Staff reach a robot's computer through an opening in the side of its cabinet, and this cover closes it. The cover also carries the fan that blows warm air out.

The opening is 240 wide and 96 high, in a flat plastic wall 3 mm thick. Its centre is the datum. The cover lies on the outside, and a 6 × 3 mm seal strip on its back presses on the opening's edge.

Two cam locks hold it, 98 mm either side of the centre. Their bodies are 19 mm round with two flats 16 apart, and their cams reach 32 mm. The 80 mm fan sits behind the centre and its rain grille in front, both on four M4 screws 71.5 mm square.

Expect rain, full sun and people trying to pry it open. Fifty a year.

I make it a flat plate of 3 mm ASA, which stands up to sun and rain, cut on a router with no tool of its own. A laser would melt its edges and give off hydrogen cyanide.

It is 264 × 120 mm, so it laps the wall by 12 mm all round. That hides the seal, and leaves no gap for a blade in line with the opening. The corners are R8.

The lock holes are double-D, 19.3 mm across and 16.3 over the flats, so a lock cannot be twisted round in its hole. At 98 mm from the centre, a 32 mm cam reaches 10 mm behind the wall when it is turned outward, and comes clear of the edge when turned away.

The air hole is 76 mm, a little under the fan's size, which leaves the plate whole under the four 4.5 mm screw holes. Above and below it 22 mm of plate remains. Fan and grille clamp the plate between them there and stiffen it.

CAD program (CadQuery, mm):

```python
"""Service hatch. Its back is z = 0 and y is up. The opening's centre, the datum, is at y = 1068, its height above the ground."""

import cadquery as cq

SIDES = (-1, 1)
WALL = 3
HATCH_LAP = 12  # the lap of the cover
OPENING_W, OPENING_H, OPENING_Y = 240, 96, 1068  # width, height, centre
LOCK_D = 19
LOCK_FLATS = 16
LOCK_INSET = 22
LOCK_PLAY = 0.3
FAN = 80
FAN_HOLES = 71.5
CLEAR = {3: 3.4, 4: 4.5, 5: 5.5, 6: 6.6, 8: 9}

datum = cq.Workplane("XY", origin=(0, OPENING_Y, 0))
lock_places = [(s * (OPENING_W / 2 - LOCK_INSET), 0) for s in SIDES]

# The double-D holes of the 19 mm cam locks.
lock_flats = datum.pushPoints(lock_places).rect(LOCK_FLATS + LOCK_PLAY, 2 * LOCK_D).extrude(WALL)
lock_holes = (
    datum.pushPoints(lock_places)
    .circle((LOCK_D + LOCK_PLAY) / 2)
    .extrude(WALL)
    .intersect(lock_flats)
)

result = (
    datum.rect(OPENING_W + 2 * HATCH_LAP, OPENING_H + 2 * HATCH_LAP)
    .extrude(WALL)
    .edges("|Z")
    .fillet(8)
    .cut(lock_holes)
    .faces(">Z")
    .workplane(origin=(0, OPENING_Y, WALL))
    .hole(FAN - 4)
    .rarray(FAN_HOLES, FAN_HOLES, 2, 2)
    .hole(CLEAR[4])
)
```
